- Job: ring that closes the top of a toy robot's body and carries its turning head. Heights from the neck's seat, mm.
- Neck: 54 wide shoulder on the seat, 36 spigot through it. Below, a retainer turns along: 45.6 across with a rim up to -2.3, two 10 wide lugs, at front and back when the head looks ahead, to radius 26.5, from -5 to -7.2. Its lands, at -4.1, press a 3 thick foam washer up by about 30%.
- The head must stop 45 degrees each way.
- Body: ribs at front and back leave a groove from -18.85 to -16.9, radius 41.7 to 43.5, with a 2 wide key in each. Above them the body's mouth lies 1.2 inside its outline, whose radius is 43.8 at -12 and 36 at 2. The mouth's edge dips to -10 at front and back. A screw boss ends 40.3 ahead of the axis, at -25.
- Side panels lie below -5.4 and within 21 of the axis to front and back. They reach in to 32.5 each side, above -12 only to 37. The part slides in from behind between the shoulders' inner ends, 56 apart and no higher than -14.
- Warm air must get out at the front.
- Loads: 90 N upward; 90 N sideways, 39 above the seat.
- 100,000 a year.

The head's friction is set here. With lands at -4.1 and a washer squeezed to 2.1 mm, the top plate comes out 2 mm thick. Its bore is 36.3 mm, which gives the spigot 0.15 mm a side.

Two curved ribs hang from the plate, 2 mm thick and down to the retainer's underside. The lugs meet their ends at 45 degrees, so the head can't wind up its wires.

A 1.8 mm skirt drops to a flange of radius 43.2, which the body's ribs trap at front and back. Notches 2.3 mm wide take the keys and stop the collar from turning. The skirt is cut away at the sides for the panels, and narrower in front to pass the shoulders. A forked lug takes one screw.

It is injection-moulded ABS, pulled upward, with one slide for five vent holes of 1.3 mm. A sideways pull puts 90 N x 39 mm = 3.5 N m on the plate; that still has to be tested.

The part in CadQuery (millimetres):

```python
"""Collar. The neck's seat lies at z = 106 (COLLAR_Z), and the front faces -Y."""

import math
import cadquery as cq

WALL = 2.2
INNER_WALL = 1.8
PLAY = 0.15
DRAFT = 0.7
LEAD_IN = 0.3
CLEAR_D = 2.9
CORNER_R = 1
COLLAR_Z, COLLAR_SUNK, COLLAR_T = 106, 1.4, 2
SKIRT_Z, SKIRT_R, SKIRT_X, COLLAR_FOOT_Z, COLLAR_FLANGE_R = 95.4, 41.5, 32.3, 87.2, 43.2  # skirt and flange, caught between two ribs of the body
SKIRT_FRONT_X = 27
COLLAR_LUG_Y, COLLAR_LUG_Z, LUG_W = -40.3, 81, 7  # a forked lug screws the collar to the body's front before the back goes on
NECK_R = 27
NECK_SPIGOT_R = 18
NECK_RANGE = 45
NECK_LUG_W = 10
NECK_RETAINER_R = 22.8
NECK_WASHER_T = 3
NECK_END_Z = COLLAR_Z - COLLAR_T - NECK_WASHER_T
VENT_D, VENT_PITCH, VENT_COUNT, VENT_Z = 1.3, 3.4, 5, 100.3
KEY_RIB_W = 2
BODY = [(42.6, 20.6), (48.1, 30), (52.1, 44), (52.9, 56), (50.1, 77), (43.8, 94), (36, 108)]
SEAM_Z = 24.3
X, Z = cq.Vector(1, 0, 0), cq.Vector(0, 0, 1)


def tan(degrees):
    return math.tan(math.radians(degrees))


def between(rows, at):
    """The second column of rows where the first has this value."""
    k = min(max(sum(r[0] <= at for r in rows), 1), len(rows) - 1)
    (a, u), (b, v) = rows[k - 1], rows[k]
    return u + (v - u) * (at - a) / (b - a)


def inset(rows, depth, z0, z1, count=16):
    """Points of a profile, moved inward by depth, from height z0 to z1."""
    curve = cq.Edge.makeSpline([cq.Vector(r, z, 0) for r, z in rows])
    fine = [curve.positionAt(k / 200) + Z.cross(curve.tangentAt(k / 200)) * depth for k in range(201)]
    t0, t1 = (between([(p.y, k) for k, p in enumerate(fine)], z) for z in (z0, z1))
    steps = [t0 + (t1 - t0) * k / (count - 1) for k in range(count)]
    return [(between([(k, p.x) for k, p in enumerate(fine)], t), between([(k, p.y) for k, p in enumerate(fine)], t)) for t in steps]


def slab(at, way, w, h, length):
    """A rib, pad or pocket, w along X by h where it starts, that widens by its draft."""
    grow = length * tan(DRAFT)
    plane = cq.Plane(cq.Vector(*at) + way * length, X, way * -1)
    return cq.Workplane(plane).rect(w + 2 * grow, h + 2 * grow).extrude(length, taper=DRAFT)


def body_form(depth):
    """The body, smaller all round by depth."""
    return (
        cq.Workplane("XZ")
        .spline(inset(BODY, depth, SEAM_Z + 1, COLLAR_Z - 1))
        .lineTo(0, COLLAR_Z - 1)
        .lineTo(0, SEAM_Z + 1)
        .close()
        .revolve(360, (0, 0, 0), (0, 1, 0))
    )


def lug():
    """A forked lug behind a boss that ends at COLLAR_LUG_Y. Its slot for the screw opens downward."""
    foot = (0, COLLAR_LUG_Y + INNER_WALL / 2, COLLAR_LUG_Z - (LUG_W / 2 - 0.5))
    slot = (
        cq.Workplane("XZ", origin=(0, COLLAR_LUG_Y, COLLAR_LUG_Z - 3))
        .slot2D(6 + CLEAR_D, CLEAR_D, 90)
        .extrude(3, both=True)
    )
    return slab(foot, Z, LUG_W, INNER_WALL - 0.1, 20.5).cut(slot)


def collar_notches():
    """Room for the side panels and their hubs in the collar's skirt, and for the two keys."""
    sides = (
        cq.Workplane("XZ")
        .polyline([(SKIRT_X, COLLAR_FOOT_Z - 2), (50, COLLAR_FOOT_Z - 2), (50, 100.6), (35.5, 100.6), (SKIRT_X + 0.7, 97)])
        .close()
        .extrude(50, both=True)
        .mirror("YZ", union=True)
    )
    front = (
        cq.Workplane("XZ")
        .polyline([(SKIRT_FRONT_X - 0.3, COLLAR_FOOT_Z - 2), (SKIRT_X + 2, COLLAR_FOOT_Z - 2), (SKIRT_X + 2, 94.3), (SKIRT_FRONT_X + 0.15, 90.8)])
        .close()
        .extrude(50)
        .mirror("YZ", union=True)
    )
    form = sides.union(front)
    for s in (1, -1):
        form = form.union(slab((0, s * SKIRT_R, COLLAR_FOOT_Z + INNER_WALL + 0.4), Z * -1, KEY_RIB_W + 2 * PLAY, 12, 4))
    return form


def vents():
    return (
        cq.Workplane("XZ", origin=(0, -32, VENT_Z))
        .rarray(VENT_PITCH, 1, VENT_COUNT, 1)
        .circle(VENT_D / 2)
        .extrude(12)
    )


outer, inner = (inset(BODY, d, z0, z1, 3) for d, z0, z1 in ((COLLAR_SUNK, SKIRT_Z + 0.4, COLLAR_Z - 1.6), (COLLAR_SUNK + INNER_WALL, SKIRT_Z - 0.2, COLLAR_Z - COLLAR_T - 0.3)))
under, hole, flange = COLLAR_Z - COLLAR_T, NECK_SPIGOT_R + PLAY, COLLAR_FOOT_Z + INNER_WALL
apex, stop_r, stop_z = (NECK_LUG_W / 2 + 0.04) / math.cos(math.radians(NECK_RANGE)), NECK_RETAINER_R + 0.5, NECK_END_Z - WALL

# two curved ribs whose ends stop the neck
shrink = (under - stop_z) * tan(DRAFT)
stop_section = (
    cq.Sketch()
    .polygon([
        (stop_r + shrink, stop_z),
        (stop_r + COLLAR_T - shrink, stop_z),
        (stop_r + COLLAR_T, under),
        (stop_r + COLLAR_T + 1.5 * CORNER_R, under),
        (stop_r + COLLAR_T + 1.5 * CORNER_R, under + 0.5),
        (stop_r - 1.5 * CORNER_R, under + 0.5),
        (stop_r - 1.5 * CORNER_R, under),
        (stop_r, under),
        (stop_r + shrink, stop_z),
    ])
    .vertices(cq.selectors.BoxSelector((stop_r - 0.2, under - 0.1, -1), (stop_r + COLLAR_T + 0.2, under + 0.1, 1)))
    .fillet(CORNER_R)
)
sectors = (
    cq.Workplane("XY", origin=(0, 0, stop_z))
    .polyline([(apex, 0), (apex + 30 * tan(NECK_RANGE), -30), (apex + 30 * tan(NECK_RANGE), 30)])
    .close()
    .extrude(COLLAR_Z - stop_z, taper=-DRAFT)
    .mirror("YZ", union=True)
)
stops = cq.Workplane("XZ").placeSketch(stop_section).revolve(360, (0, 0, 0), (0, 1, 0)).intersect(sectors)

outline = (
    cq.Workplane("XY")
    .moveTo(*outer[0])
    .threePointArc(outer[1], outer[2])
    .radiusArc((outer[2][0] - 2.2, COLLAR_Z - 0.3), -2.6)
    .lineTo(NECK_R + 1, COLLAR_Z)
    .lineTo(hole + LEAD_IN, COLLAR_Z)
    .lineTo(hole, COLLAR_Z - LEAD_IN)
    .lineTo(hole, under)
    .lineTo(NECK_R + 1, under)
    .lineTo(*inner[2])
    .threePointArc(inner[1], inner[0])
    .lineTo(SKIRT_R - INNER_WALL + 0.2, COLLAR_FOOT_Z)
    .lineTo(COLLAR_FLANGE_R + 0.05, COLLAR_FOOT_Z)
    .lineTo(COLLAR_FLANGE_R, flange - LEAD_IN)
    .lineTo(COLLAR_FLANGE_R - LEAD_IN, flange)
    .lineTo(SKIRT_R + 0.1, flange)
    .close()
)
section = (
    cq.Sketch()
    .face(outline.val())
    .vertices(cq.selectors.NearestToPointSelector((inner[2][0], inner[2][1], 0)))
    .fillet(1.5 * CORNER_R)
)
part = (
    cq.Workplane("XZ")
    .placeSketch(section)
    .revolve(360, (0, 0, 0), (0, 1, 0))
    .union(stops)
    .cut(collar_notches())
    .cut(vents())
    .union(lug().intersect(body_form(COLLAR_SUNK + 0.6)))
)

result = part
```
